- Ties the front and rear leg of a desk together, so that the pair does not rack from front to back.
- Its centre is 393 mm above the floor. There the two legs' facing surfaces are 491.5 mm apart.
- Both surfaces lean 0.76° from the vertical, so the gap narrows upward.
- The legs are beech, 30 mm thick along the stretcher. Their faces overlap over a width of 28 mm, centred on it.
- A push of 150 N at one foot becomes 420 N along the stretcher, as push or pull.
- In full view, next to teak furniture, in heated rooms.
- Two per desk, 600 a year.

The pull at the joints sets the size, since 420 N over a 20 × 32 mm section is under 1 MPa. Two 8 × 50 dowels at each end, glued 23 mm into the leg and 27 into the stretcher, take 210 N each: over π × 8 × 23 mm² of glue that is 0.4 MPa.

They sit 8 mm above and below the centre. A height of 32 mm leaves 4 mm of wood outside each hole, and a thickness of 20 leaves 6 on each side and stays within the 28 mm overlap.

Beech is moulded to this section with 3 mm rounded edges, stained to match teak and varnished. The ends are then crosscut at 0.76° to lie flat on the legs: over the 32 mm height, a square cut would leave a gap of 0.4 mm.

The model, in CadQuery:

```python
"""Side stretcher."""

import cadquery as cq

UNDER = 600  # underside of the case
FRONT_LEG_Y, REAR_LEG_Y = 56, 578
LEG_T, FOOT, BASE_R = 36, 20, 3
TAPER = (LEG_T - FOOT) / 2 / UNDER  # slope of a leg's front and rear face
STRETCHER_T, STRETCHER_H, STRETCHER_Z = 20, 32, 393
DOWEL_D, LONG_DOWEL_L, GLUE_ROOM = 8, 50, 1
IN_LEG = 23  # a dowel's depth in a leg


def leg_thickness(z):
    return FOOT + 2 * TAPER * z


def base_rail(length, thickness, height, slope):
    """A rail along x, whose ends slope with the legs."""
    top = length / 2 - slope * height / 2
    bottom = length / 2 + slope * height / 2
    return (
        cq.Workplane("XZ")
        .polyline([(-bottom, -height / 2), (bottom, -height / 2), (top, height / 2), (-top, height / 2)])
        .close()
        .extrude(thickness / 2, both=True)
        .edges("|X")
        .fillet(BASE_R)
    )


def leg_gap(z):
    return REAR_LEG_Y - FRONT_LEG_Y - leg_thickness(z)


result = base_rail(leg_gap(STRETCHER_Z), STRETCHER_T, STRETCHER_H, TAPER)

# Dowel holes, two in each end
depth = LONG_DOWEL_L - IN_LEG + GLUE_ROOM
for z in (-STRETCHER_H / 4, STRETCHER_H / 4):
    hole_end = leg_gap(STRETCHER_Z + z) / 2 - depth
    for s in (-1, 1):
        hole = (
            cq.Workplane("YZ", origin=(s * hole_end, 0, z))
            .circle(DOWEL_D / 2)
            .extrude(s * (depth + 1))  # runs out past the sloping end
        )
        result = result.cut(hole)
```
